A folding two-blade propeller holds each blade root between a lower bracket and this upper plate. From the rotor's axis, the blades pivot on M4 bolts at 34 mm to each side. The bracket's two posts, 7 mm in diameter with M3 threads, stand at 19 mm on the same line and set the plate's height. Four M3 cap screws with 5.5 mm heads hold the bracket to the motor on a 20 mm circle, at 45° to that line. They must go in and out with the plate fitted. At 2,900 rpm each blade pulls outward with about 660 N, half of it on this plate. At full thrust, blade lift pushes along the plate with up to 560 N. It works in rain, and nothing may stand proud at the posts. A drone has four such hubs, which makes 480 a year.

A flat link between two pivots suits sheet. I cut it by laser from 3 mm 7075, then drill and countersink it in a jig so that the holes are true.

It is 14 mm wide with round ends, 82 mm long overall. The pivot holes are 4.1 mm, close on the M4 bolts, since the blades' pull passes through them. At the posts, countersunk M3 screws lie flush; 3 mm of thickness leaves metal under their heads.

The motor screws lie just where the plate's edges would be. A notch on each side, 3.2 mm deep and 20.7 mm long with ends of 3.3 mm radius, lets their heads and the key pass, and leaves a waist 7.5 mm wide. This is the weakest section: 560 N on 22.6 mm² is 25 MPa and the outward pull 15 MPa, both far below the yield of about 500. Anodising protects the plate from rain.

CAD program (CadQuery, mm):

```python
"""Hub plate."""

import math
import cadquery as cq

PROP_PCD = 20
PIVOT_Y = 34
HUB_POST_Y = 19
BOLT_HOLE = 4.1
HUB_PLATE_T = 3
HUB_PLATE_W = 14
CLEAR = {2.2: 2.6, 2.5: 2.9, 3: 3.4, 4: 4.5, 6: 6.4}
COUNTERSINK_D = 6.72  # ISO 10642 M3

slot_pitch = PROP_PCD / math.sqrt(2)

plate = (
    cq.Workplane("XY")
    .slot2D(2 * PIVOT_Y + HUB_PLATE_W, HUB_PLATE_W, 90)
    .extrude(HUB_PLATE_T)
    .faces(">Z")
    .workplane(origin=(0, 0, HUB_PLATE_T))
    .pushPoints([(-slot_pitch / 2, 0), (slot_pitch / 2, 0)])  # lets the hub screws pass
    .slot2D(slot_pitch + 6.6, 6.6, 90)
    .cutThruAll()
    .pushPoints([(0, PIVOT_Y), (0, -PIVOT_Y)])
    .hole(BOLT_HOLE)
    .pushPoints([(0, HUB_POST_Y), (0, -HUB_POST_Y)])
    .cskHole(CLEAR[3], COUNTERSINK_D, 90)
)

result = plate
```
